An underwater lamp of 1.3 kg hangs between two arms on a steel shelf, and this is the arm on its left. From the centre of the shelf's top, the lamp's tilting axis lies 117 mm up and 25 mm back. The lamp's left face is 45 mm out and has an M6 thread on that axis. The shelf is 70 mm long and 96 wide, with M6 threads 24 mm to the left, 10 mm before and behind the centre. On the trailer, knocks of about 5 g act sideways on the lamp, and the two arms share them. Expect mud, spray and hands; make 120 a year.

One bent strip does it: a foot on the shelf and an upright against the lamp's face. I use 3 mm plate, so the upright fills the space from 45 to 48 mm and ends flush with the shelf. The foot turns inward under the lamp, with two 6.6 mm holes. A single 6.6 mm hole at the top lets the lamp tilt before its screw is tightened.

The upright leans back to the axis and narrows to a 24 mm round eye. A tapered window lightens it and leaves about 22 mm of steel. Half of a 65 N knock, 91 mm above the window's foot, gives 3.0 N m, or some 90 MPa in that section. S355 leaves room for rougher handling. The arm is laser-cut, bent, tumbled to take off the sharp edges, and painted.

The part in build123d (millimetres):

```python
"""Left lamp arm."""

import math
from build123d import *

CLEAR = {3: 3.4, 4: 4.5, 5: 5.5, 6: 6.6, 8: 9, 10: 11, 12: 13.5}


def polar(r, angle, centre=(0, 0)):
    return (centre[0] + r * math.cos(math.radians(angle)), centre[1] + r * math.sin(math.radians(angle)))


BRACKET_GAP = 80
BRACKET_T = 8
BRACKET_W = BRACKET_GAP + 2 * BRACKET_T
SHELF_Z = 473
SHELF_X = -240
SHELF_T = 6
LAMP_PIVOT = (-215, 596)
YOKE_T = 3
YOKE_HOLES = [(-10, 24), (10, 24)]


def outline(points, radius=0):
    with BuildSketch() as shape:
        with BuildLine():
            Polyline(*points, close=True)
        make_face()
        if radius:
            fillet(shape.vertices(), radius)
    return shape.sketch


def holes(points, d):
    """Round holes for a sketch."""
    with BuildSketch() as shape:
        with Locations(*points):
            Circle(d / 2)
    return shape.sketch


def bent(start, heading, steps, t):
    """The section of a bent strip, to the right of its path. A step is a length, or the path's (radius, angle), positive to the left."""
    with BuildSketch() as shape:
        with BuildLine():
            p = start
            Line(p, polar(t, heading - 90, p))
            for step in steps:
                if isinstance(step, tuple):
                    radius, turn = step
                    way = math.copysign(1, turn)
                    centre, first = polar(radius, heading + 90 * way, p), heading - 90 * way
                    for r in (radius, radius + way * t):
                        ThreePointArc(*[polar(r, first + turn * k / 2, centre) for k in range(3)])
                    p, heading = polar(radius, first + turn, centre), heading + turn
                else:
                    q = polar(step, heading, p)
                    Line(p, q)
                    Line(polar(t, heading - 90, p), polar(t, heading - 90, q))
                    p = q
            Line(p, polar(t, heading - 90, p))
        make_face()
    return shape.sketch


def make_right_lamp_arm():
    eye, t = (LAMP_PIVOT[0] - SHELF_X, LAMP_PIVOT[1] - SHELF_Z - SHELF_T), YOKE_T
    with BuildPart() as arm:
        section = bent((12, t), 0, [BRACKET_W / 2 - 12 - 2 * t, (t, 90), 140], t)
        extrude(Plane.YZ * section, 60, both=True)
        with BuildSketch(Plane.XZ):
            add(outline([(-20, 0), (20, 0), (20, 20), polar(12, -10, eye), polar(12, 165, eye), (-11, 26), (-20, 14)]))
            add(holes([eye], 24))
            add(holes([eye], CLEAR[6]), mode=Mode.SUBTRACT)
            add(outline([(0, 26), (10, 26), (22, 102), (18, 102)], 1.8), mode=Mode.SUBTRACT)
        extrude(amount=BRACKET_W, both=True, mode=Mode.INTERSECT)
        with Locations(*YOKE_HOLES):
            Hole(CLEAR[6] / 2, 2 * t)
    return arm.part


with BuildPart() as arm:
    mirror(make_right_lamp_arm(), Plane.XZ)

result = arm.part
```
